Each end of a servo motor's stator core needs a cap that insulates it and shapes the coils. One design must serve both ends. Heights count from the core.

- Core: 51 mm bore, twelve teeth 7 mm wide at every 30 degrees, slots from radius 27.1 to about 40. Peg holes of 2.2 mm lie on an 84 mm circle at 0, 60, 150 and 210 degrees.
- Slot liners stand 4 mm out of the core.
- Wire of 0.75 mm is wound under tension. It builds up 2.5 mm at radius 28.5 and 5.5 mm at 39.5.
- At one end, a press-in pin with a knurled shank, 1.4 x 11 mm, behind each tooth, at radius 41.8, takes a wire's end. A ring-shaped board lies at 13.5, with 2.2 mm locating holes at radius 42, at 8.2, 128.2 and 218.2 degrees.
- The housing's bore is 88 mm round the cap without pins. Round the other it is 90 mm up to a height of 2 mm, and 94 mm beyond, which keeps it clear of the live pins. The winding reaches 150 °C, and the pins are soldered.
- 16,000 a year.

Heat, solder and wire tension point to PPS-GF40, injection moulded and parted at the face on the core.

Over each tooth stands a bridge 6 mm high with 2 mm rounded edges, so the wire turns 2 mm beyond the liners' ends. The bridges are cored from below to 1.8 mm walls. The wound coil tops out at 8.5 mm inside and 11.5 mm outside; a 10 mm inner guard and a 13.5 mm outer wall hold it.

The outer wall also carries the board. Behind each tooth it is cut down to a boss at 9.5 mm, which grips the pin and leaves 4 mm of it free for the wire. Three unevenly spaced posts let the board on one way only.

Four pegs enter the core. Their pattern is uneven but mirror-symmetric, so the same cap fits either end, in one position each. The ring is 87 mm outside and 2 mm thick.

CAD program (CadQuery, mm):

```python
"""Winding cap. Insulates one end of the stack and shapes the coils' ends; the rear one carries the terminals and the link board."""

import math
import cadquery as cq

TEETH = 12
STATOR_BORE = 51
TOOTH_W, SLOT_BACK, SHOE_BACK, SLOT_MOUTH, SLOT_R = 7, 40, 27.1, 2.6, 0.7
TONGUE_ANGLE = 285
PEG_D, PEG_CIRCLE, PEG_L, PEG_PLAY = 2.2, 84, 3, 0.4
PEG_ANGLES = [TONGUE_ANGLE + a for a in (-135, -75, 75, 135)]  # uneven, and mirrored about TONGUE_ANGLE, where the core has a tongue on its outside: on either end of the stack a cap fits one way only
HALF_PITCH = 180 / TEETH
LINER_OUT = 4
CAP_D, CAP_T, CAP_BORE = 87, 2, 52
BRIDGE_R, BRIDGE_WALL = 2, 1.8
BRIDGE_H = LINER_OUT + BRIDGE_R  # the wire turns over this, beyond the liners' ends
CAP_WALL, CAP_WALL_H, CAP_GUARD_H, CAP_NOTCH_W = 1.5, 13.5, 10, 3
TERMINAL_D = 1.4
TERMINAL_R = 41.8
TERMINAL_PRESS = 0.01
TERMINAL_BOSS, TERMINAL_BOSS_H, TERMINAL_IN, WRAP_W = 3.3, 9.5, 4.4, 4.4
POST_D, POST_XY, POST_ANGLES, POST_PIN_L = 2.6, (41.6, 6), (0, 120, 210), 3.5  # uneven, so that the board fits one way; they enter it before the terminals
COIL_FROM = 28.5
BOARD_HOLE = 2.2
BOARD_PLAY = 0.3


def tan(degrees):
    return math.tan(math.radians(degrees))


def polar(radius, degrees):
    return (radius * math.cos(math.radians(degrees)), radius * math.sin(math.radians(degrees)))


def spun(point, degrees):
    """A corner (x, y) turned about the axis."""
    c, s = polar(1, degrees)
    return (point[0] * c - point[1] * s, point[0] * s + point[1] * c)


POSTS = [spun(POST_XY, a) for a in POST_ANGLES]
PEGS = [polar(PEG_CIRCLE / 2, a) for a in PEG_ANGLES]


def drafted(inner, outer, half, start, end, angle, rounded=None):
    """A block from x = inner to x = outer, drawn from z = start to z = end and narrowing by the draft angle; the chosen corners are rounded."""
    outline = cq.Sketch().rect(outer - inner, 2 * half)
    if rounded:
        outline = outline.vertices(rounded).fillet(1)
    return cq.Workplane("XY", origin=((inner + outer) / 2, 0, start)).placeSketch(outline).extrude(end - start, taper=angle)


def tapered_pins(points, diameter, start, end, angle):
    """Moulded pins; the diameter holds at their narrow end."""
    radius = diameter / 2 + abs(end - start) * tan(angle)
    return cq.Workplane("XY", origin=(0, 0, start)).pushPoints(points).circle(radius).extrude(end - start, taper=angle)


def all_round(body, start=0):
    """The body repeated about the axis, once for each tooth."""
    return cq.Workplane("XY").polarArray(0, start, 360, TEETH).eachpoint(lambda loc: body.val().moved(loc))


def slot_punch():
    """A slot with its mouth, which runs on into the bore."""
    root = SHOE_BACK * tan(HALF_PITCH) - TOOTH_W / 2 / math.cos(math.radians(HALF_PITCH))
    back = spun((SLOT_BACK, TOOTH_W / 2), -HALF_PITCH)
    tip = (SLOT_BACK / math.cos(math.radians(HALF_PITCH)), 0)
    inner = STATOR_BORE / 2 - 1
    mouth = cq.Workplane("XY", origin=(inner, 0, 0)).box(SHOE_BACK + 1 - inner, SLOT_MOUTH, CAP_T, centered=(False, True, False))
    return (
        cq.Workplane("XY")
        .polyline([(SHOE_BACK, -root), back, tip, (back[0], -back[1]), (SHOE_BACK, root)])
        .close()
        .extrude(CAP_T)
        .edges("|Z")
        .fillet(SLOT_R)
        .union(mouth)
    )


def bridge_hollow():
    """Cores a tooth's bridge out from the stack's side."""
    return drafted(COIL_FROM, SLOT_BACK, TOOTH_W / 2 - BRIDGE_WALL, 0, BRIDGE_H - BRIDGE_WALL, 2, rounded="<X or >X")


half, reach = TOOTH_W / 2, SLOT_BACK * tan(HALF_PITCH)
tooth = (
    cq.Workplane("XY", origin=(COIL_FROM - 1, 0, 0))
    .box(SLOT_BACK + 1.5 - COIL_FROM, TOOTH_W, BRIDGE_H, centered=(False, True, False))
    .edges("|X and >Z")
    .fillet(BRIDGE_R)
    .union(drafted(CAP_BORE / 2 + 0.1, COIL_FROM - 0.1, half, CAP_T, CAP_GUARD_H, 1))
)
# the outer wall is open above the terminal's boss, where the wire is wrapped
inner, outer, wall, boss = SLOT_BACK + 0.1, SLOT_BACK + 0.3 + CAP_WALL, reach - CAP_NOTCH_W / 2, TERMINAL_BOSS / 2
tooth = (
    tooth.union(drafted(inner, outer, wall, CAP_T, CAP_WALL_H, 1))
    .cut(drafted(inner - 0.5, outer + 1, WRAP_W / 2, CAP_WALL_H, TERMINAL_BOSS_H, 2))
    .union(drafted(TERMINAL_R - 1, TERMINAL_R + boss, boss, CAP_T, TERMINAL_BOSS_H, 1, rounded=">X"))
    .copyWorkplane(cq.Workplane("XY", origin=(TERMINAL_R, 0, TERMINAL_BOSS_H)))
    .pushPoints([(0, 0)])
    .cskHole(TERMINAL_D - TERMINAL_PRESS, TERMINAL_D + 0.4, 60, depth=TERMINAL_IN)
)

cap = (
    cq.Workplane("XY")
    .circle(CAP_D / 2)
    .circle(CAP_BORE / 2)
    .extrude(CAP_T)
    .cut(all_round(slot_punch(), HALF_PITCH))
    .union(all_round(tooth))
    .cut(all_round(bridge_hollow()))
    .union(tapered_pins(PEGS, PEG_D - PEG_PLAY, 0, -PEG_L, 1))
    .union(tapered_pins(POSTS, POST_D, CAP_T, CAP_WALL_H, 0.7))
    .union(tapered_pins(POSTS, BOARD_HOLE - BOARD_PLAY, CAP_WALL_H, CAP_WALL_H + POST_PIN_L, 1))
)

result = cap
```
